Suction in a robot cleaner's dust bin is lost if air leaks in round its front door. Design the seal that the door carries. Datum: the cleaner's middle plane x 0, floor z 0, mm.
- Bin's front face: a mouth from x −92.5 to 27 and z 23 to 52. Over the mouth's width, the joint between the bin's deck and its lid shows in the face at z 58 and must be sealed too. Beside the mouth, the lid meets the bin's own wall at the same height.
- Door: its flat inner land stands 2.6 to 3 from that face when shut. Side walls bound the room at x ±97.1 and z 18.05 to 59.4.
- The door swings on a hinge below and is held by a light snap catch.
- Fine dust; opened at every emptying.
- 60,000 a year.

A light catch can't press hard, so the seal is soft foam. It is 4 mm thick and is squeezed to between 2.6 and 3 mm, by 25 to 35%, which covers the scatter of the gap.

It is one closed frame, cut from sheet on a steel-rule die, so no corner has a joint that could leak. The band is 4.5 mm wide round an opening of 119.5 × 32.2 mm.

The lower limb lies just under the mouth's sill, from z 18.1 to 22.6. The upper one is set higher than the mouth needs, from z 54.8 to 59.3, so that it lies across the joint of deck and lid at z 58, over the mouth's whole width. To the right of x 31.5 the lid's joint with the bin's wall runs on outside the frame. This seal doesn't close it, so it must be tight by itself, as round the bin's sides and back. On the left the frame ends at x −97, just inside the door's wall. It is glued to the land.

The part in CadQuery (millimetres):

```python
"""Door seal."""

import cadquery as cq

SEAM = 58
DOOR_Y = 50.3
SILL = 23
BIN_MOUTH_X, DOOR_SEAL_W, DOOR_SEAL_T, DOOR_LAND = (-92.5, 27), 4.5, 4, 1.4  # on its land, the seal is squeezed to between 2.6 and 3
DOOR_PLATE = 1.7


def prism(x0, y0, x1, y1, r, z0, z1):
    """A rectangle of (x, z) with rounded corners, drawn from z0 to z1 toward the front."""
    return (
        cq.Workplane("XZ")
        .workplane(offset=z0)
        .center((x0 + x1) / 2, (y0 + y1) / 2)
        .rect(x1 - x0, y1 - y0)
        .extrude(z1 - z0)
        .edges("|Y")
        .fillet(r)
    )


def door_seal_size(by):
    return BIN_MOUTH_X[0] - by, SILL - 0.4 - by, BIN_MOUTH_X[1] + by, SEAM - 3.2 + by, 0.6 + by


# a foam frame in the door's hollow, all round the bin's mouth; above, it lies over the joint of deck and lid
back = -DOOR_Y - DOOR_PLATE - DOOR_LAND
seal = prism(*door_seal_size(DOOR_SEAL_W), back, back - DOOR_SEAL_T)
seal = seal.cut(prism(*door_seal_size(0), back + 1, back - DOOR_SEAL_T - 1))

result = seal
```
